- Holds the magnet ring that reports a robot joint's output angle. It turns at 30 rpm with almost no load, but must never slip.
- Heights are from the ring's sensed rear face, z = 0, front positive.
- Tube through the middle: 14.98 outside, with a 16 shoulder at z 2.3 and a 0.3 shim against it. A flat on the tube, 7.1 from the axis, spans z −4.8 to −0.8.
- Magnet ring: 23 × 36 × 1.
- A fixed circuit board with a 22.5 hole lies at z −2.5 to −1.3, and another board begins at z −7.5.
- In front, a fast disc turns at z 3.
- Yearly need: 2,000.

With hardly any load, 6061-T6 turned from bar is enough. What matters is that the ring sits true and can't creep round.

A 36 flange, 1 mm thick, backs the magnet ring. It ends at z 2, against the shim, and stays 1 mm from the fast disc. A short 22.96 step centres the ring for bonding.

One millimetre of flange would guide badly on the tube, so the hub runs back through the board's hole to z −5.5. That makes the 15 bore 7.5 long. At 21.5 outside, the hub clears the board by 0.5 all round.

The longer hub also gives a place for the hold: a radial M2.5 thread at z −2.8, over the middle of the tube's flat. A 3 mm set screw ends inside the hub's outline, so it can't catch the board. The price is access, since that board must come off to reach it.

CAD program (build123d, mm):

```python
"""Output ring carrier.

The solid's z = 0 is the hub's rear end, 5.5 behind the magnet ring's sensed face.
The Z_ sizes count from 19.8 behind that face. Front is positive in both.
"""

from build123d import *

HEAD_H = 1.5
COVER_H = 25
Z_COVER = HEAD_H
Z_HOUSING = Z_COVER + COVER_H
GLUE_PLAY = 0.04
LEAD, BREAK, SEAM = 0.3, 0.2, 0.1
PILOT_H = 1.5
B6702 = (15, 21, 4)
Z_FLOOR = Z_HOUSING - PILOT_H
SHIELD_T = 0.5
Z_SHIELD = Z_FLOOR - SHIELD_T
READER_POST_H = 6
READER_T = 1.2
Z_READER = Z_SHIELD - READER_POST_H - READER_T
READER_BORE_D = 22.5
CHIP_H = 0.9
READING_GAP = 0.4
Z_RINGS = Z_READER + READER_T + CHIP_H + READING_GAP
OUTPUT_RING = (23, 36, 1)
Z_OUTPUT_CARRIER, Z_OUTPUT_FLANGE, OUTPUT_HUB_D = Z_RINGS - 5.5, Z_RINGS + OUTPUT_RING[2], READER_BORE_D - 1
Z_OUTPUT_FACE = Z_OUTPUT_FLANGE + 1
SET_SCREW_D = 2.5
Z_SET_SCREW = Z_RINGS - 2.8
ROUND = "round"
OUTPUT_CARRIER = dict(
    bore=[(B6702[0], Z_OUTPUT_FACE, LEAD), (B6702[0], Z_OUTPUT_CARRIER, BREAK)],
    outside=[(OUTPUT_HUB_D, Z_OUTPUT_CARRIER, LEAD), (OUTPUT_HUB_D, Z_RINGS), (OUTPUT_RING[0] - GLUE_PLAY, Z_RINGS, BREAK),
             (OUTPUT_RING[0] - GLUE_PLAY, Z_OUTPUT_FLANGE), (OUTPUT_RING[1], Z_OUTPUT_FLANGE, SEAM), (OUTPUT_RING[1], Z_OUTPUT_FACE, SEAM)])


def half_section(corners, datum=0):
    """The sketch of a turned piece, with the height datum as its z = 0."""
    if isinstance(corners, dict):
        corners = [corner for run in corners.values() for corner in run]
    with BuildSketch(Plane.XZ) as section:
        Polygon(*[(d / 2, z - datum) for d, z, *_ in corners], align=None)
        for d, z, *edge in corners:
            if edge:
                corner = section.vertices().sort_by_distance((d / 2, z - datum))[0]
                (fillet if ROUND in edge else chamfer)(corner, edge[0])
    return section.sketch


with BuildPart() as carrier:
    revolve(half_section(OUTPUT_CARRIER, Z_OUTPUT_CARRIER), Axis.Z)
    with BuildSketch(Plane.YZ):  # M2.5 for the set screw
        with Locations((0, Z_SET_SCREW - Z_OUTPUT_CARRIER)):
            Circle(SET_SCREW_D / 2)
    extrude(amount=OUTPUT_HUB_D, mode=Mode.SUBTRACT)

result = carrier.part
```
